A long shaft joins the two stages of a scissor lift and passes through both outer arms. One end is already secured. This part secures the other, and must come off when the shaft is drawn out for service.

Interfaces, from the shaft's axis:
- The shaft is 35 mm in diameter, ends level with the arm's outer face, and has an M12 thread in its end.
- Around it lies the flat end of a 50 mm boss, flush with the arm.
- The arm has an M8 thread 50 mm from the axis.
- The arm's near edge runs 34 mm from the axis, parallel to the line between the two threads. It is rounded to 12 mm, so the face is flat only to 22 mm on that side.
- On a 2% floor the lift pushes sideways with about 0.6 kN.
- The M12 screw must not work loose as the lift moves.

Two per lift, 120 a year.

A plain washer would hold the shaft, but it could turn with it and loosen the screw. The flag is a washer with a tail: the M12 screw clamps it to the shaft, and an M8 screw ties the tail to the arm.

The round end has a 32 mm radius. It covers the 50 mm boss and, for about three quarters of the way round, bears 7 mm beyond it on the arm, so the shaft cannot slide inward. The last quarter lies over the arm's rounded edge and stays 2 mm inside its outline. The tail narrows to a 15 mm radius round the second screw, 50 mm away. The holes are 13 and 9 mm, a millimetre over each screw, which takes up small errors between the two threads.

At 0.6 kN strength is no issue. S235 of 8 mm stays flat under the M12 screw. The part is laser-cut and painted, with no bending or machining.

The part in OpenSCAD (millimetres):

```openscad
// End flag.

$fn = 96;

FLAG_R = 32;
FLAG_TIP_R = 15;
FLAG_REACH = 50;
FLAG_T = 8;
FLAG_SCREW = 8;

hole = 13;

eps = 0.01;

difference() {
    linear_extrude(FLAG_T)
        hull() {
            circle(FLAG_R);
            translate([-FLAG_REACH, 0])
                circle(FLAG_TIP_R);
        }

    translate([-FLAG_REACH, 0, -eps])
        cylinder(h = FLAG_T + 2 * eps, d = FLAG_SCREW + 1);
    translate([0, 0, -eps])
        cylinder(h = FLAG_T + 2 * eps, d = hole);
}
```
